The lower delimbing knife of a harvester head swings between the frame's end plate and this part, 110 mm behind it. It holds the rear ends of the knife's pin and of its cylinder's trunnion.

Datum: x from the head's middle (left is negative), z up from the stem's contact line.
- Knife pin: 40 mm, at (-343, -22). Design load here 103 kN: 78 from a limb at mid-blade, 25 from the cylinder.
- Trunnion housing at (-243, 136): 40 mm sleeve, three M8 screws on a 58 mm circle.
- Side plate: outer face x = -134, z 20 to 206. The belly plate's top is at z = 20, out to x = -140.
- A 10 mm web between the end plate and this part is welded to the front face, its underside from (-134, 26) to (-299, 6). It leads the knife's thrust into the side plate.
- A bracket, x -185 to -160, meets the rear face above z = 150.
- A sheet strip from (-292, 153) to (-226, 259) ends on the front face.
- Above z = 206, a cover needs the space inboard of x = -195.
- Two 13 mm hoses to the cylinder pass 43 to 56 mm outside the side plate, near z = 97 to 120.

60 a year, outdoors.

Everything here lies in one plane, so the part is a flat plate: 12 mm S355, laser-cut. The two 40 mm holes are finished after welding, in line with those in the end plate, because welding would pull them out of line. The laser cuts them at 36 mm, as the program draws them, which leaves 2 mm all round for this; cut at 40 mm, they would have no metal left to finish.

The pin presses on its hole with 103,000 / (40 × 12) = 215 MPa. The plate is rounded at 52 mm about the pin, which leaves 32 mm of metal round the hole. Tearing out would shear 2 × 32 × 12 mm², at 134 MPa.

From there the outer edge runs straight up to an ear that reaches z = 262, so the sheet strip has plate behind it over its whole length. The ear's inner edge is at x = -199, which keeps it 4 mm off the cover. A 52 × 95 mm window passes the hoses and takes out weight between the side plate and the trunnion. Its top, at z = 140, is 10 mm below the bracket, so all 56 mm of the bracket's end has plate to be welded to; a window up to z = 165 would take away the lowest 15 mm. The hoses pass within 2 mm of its outer edge and move with the cylinder, so they would chafe there. The hoses' designer is asked for a spiral wrap on each, 1.5 mm thick, from the hose's end fitting at the cylinder to 50 mm behind this plate; the wrap then rubs on the edge in the hose's place. Three M8 threads hold the trunnion housing.

The part in FreeCAD (millimetres):

```python
"""Knife bulkhead. x is the brief's x and y is its z; here z runs through the plate, from the rear face at 0 to the front face at 12."""

import math
import FreeCAD as App
import Part
from FreeCAD import Vector

END_T = 12
BRACKET_T = 25
SIDE_T = 10
SKID_T = 12
RIB_T = 8
SIDE_X = 124  # inner face of a side plate
SKID_Z, SKID_HALF = 8, 140
BELLY_Z = SKID_Z + SKID_T
DECK_Z = 206
DECK_HALF = 160
BRACKET_X = DECK_HALF + BRACKET_T
PIVOT_D = 40
LOWER_PIVOT = (-343, -22)
TRUNNION = (-243, 136)
CAP_CIRCLE = 58
CAP_SLEEVE_D = 40
BORE_STOCK = 2  # lies all round in the pin's and the sleeve's holes until they are finished after welding
COVER_HALF = BRACKET_X + RIB_T


def polar(r, angle, about=(0, 0)):
    return about[0] + r * math.cos(math.radians(angle)), about[1] + r * math.sin(math.radians(angle))


def ring_of(circle, count, start=0, about=(0, 0)):
    return [polar(circle / 2, start + 360 * k / count, about) for k in range(count)]


def belt(circles):
    """The outline drawn tight, anticlockwise, round circles (x, y, r); a negative r is a hollow, none a sharp corner."""
    circles, spans, edges = [(*c, 0)[:3] for c in circles], [], []
    for (x0, y0, r0), (x1, y1, r1) in zip(circles, circles[1:] + circles[:1]):
        out = math.degrees(math.atan2(y1 - y0, x1 - x0) - math.acos((r0 - r1) / math.hypot(x1 - x0, y1 - y0)))
        spans.append((out, Vector(*polar(r0, out, (x0, y0)), 0), Vector(*polar(r1, out, (x1, y1)), 0)))
    for (x, y, r), (before, _, start), (after, end, far) in zip(circles, spans[-1:] + spans, spans):
        if r:
            sweep = (after - before) % 360 if r > 0 else -((before - after) % 360)
            middle = Vector(*polar(r, before + sweep / 2, (x, y)), 0)
            edges.append(Part.Arc(start, middle, end).toShape())
        edges.append(Part.LineSegment(end, far).toShape())
    return Part.Face(Part.Wire(edges))


def window(x0, x1, y0, y1, r):
    box = Part.makeBox(x1 - x0, y1 - y0, END_T, Vector(x0, y0, 0))
    corners = [e for e in box.Edges if e.BoundBox.ZLength > END_T / 2]
    return box.makeFillet(r, corners)


def holes(d, *places):
    return [Part.makeCylinder(d / 2, END_T, Vector(x, y, 0)) for x, y in places]


wall = -SIDE_X - SIDE_T
plate = belt([
    (*LOWER_PIVOT, 52),
    (-SKID_HALF, BELLY_Z),
    (wall, BELLY_Z),
    (wall, DECK_Z),
    (-COVER_HALF - 6, DECK_Z),
    (-COVER_HALF - 6, 262),
    (-222, 252, 10),
]).extrude(Vector(0, 0, END_T))

cutters = holes(PIVOT_D - 2 * BORE_STOCK, LOWER_PIVOT)
cutters += holes(CAP_SLEEVE_D - 2 * BORE_STOCK, TRUNNION)
cutters += holes(8, *ring_of(CAP_CIRCLE, 3, 90, TRUNNION))
cutters.append(window(-198, -146, 45, 140, 20))  # ends 10 below the bracket, which is welded to the rear face
for cutter in cutters:
    plate = plate.cut(cutter)

result = plate
Part.show(result)
```
